Please design the pivot between a swinging arm and the link that draws a carriage into a switchboard cradle.

Take the arm's outer face as zero, outward positive. The arm is S355 plate, 3 thick, with a hole of 8. The link is 3 thick, lies from 0.3 to 3.3 and has a bore of 10.1. A carriage plate slides past at 3.5, so nothing may reach that far. Arm and carriage keep the link in place sideways.

Racking loads the pivot with 1.5 kN. A short circuit adds a brief thrust of 10 kN, shared by two such pivots. The link turns on it through about 135°, greased, a few hundred times in its life. The pivot itself must not turn or work loose in the arm. Yearly need: 4,000.

With 0.2 mm to the carriage there is no room for a head, nut or clip, so the pin is welded into the arm from behind. S355 welds well to the arm's own steel. It is turned from bar.

- The spigot, 7.94 in the hole of 8, is 3 long and ends flush with the arm's back, where the weld goes.
- The running part is 10 in the link's 10.1. Its shoulder sits on the arm and sets the depth.
- It ends at 3.3, flush with the link and 0.2 short of the carriage.

The worst load is 10 / 2 = 5 kN. It acts at the link's middle, 1.8 from the arm: 5,000 x 1.8 / 49 mm³ = 183 MPa in the spigot, about half of yield. Arm and pin are painted together after welding, with the running surface masked.

The part in OpenSCAD (millimetres):

```openscad
// Arm pin.

$fn = 96;

SHEET = 3;  // the arm's thickness
PLAY = 0.06;  // the spigot under the arm's hole
RAIL_X = 149.6;
STUD_D = 10;
RACKING_ARM_X = 146.3;

// Turns a stepped shaft along z, each step [diameter, up to z], with chamfered ends.
module shaft(start, steps, edge = 0.4) {
    last = len(steps) - 1;
    end = steps[last][1];
    rotate_extrude()
        polygon([
            [0, start],
            [steps[0][0] / 2 - edge, start],
            for (i = [0 : last]) each [
                [steps[i][0] / 2, i == 0 ? start + edge : steps[i - 1][1]],
                [steps[i][0] / 2, i == last ? end - edge : steps[i][1]]
            ],
            [steps[last][0] / 2 - edge, end],
            [0, end]
        ]);
}

shaft(-SHEET, [[8 - PLAY, 0], [STUD_D, RAIL_X - RACKING_ARM_X]]);
```
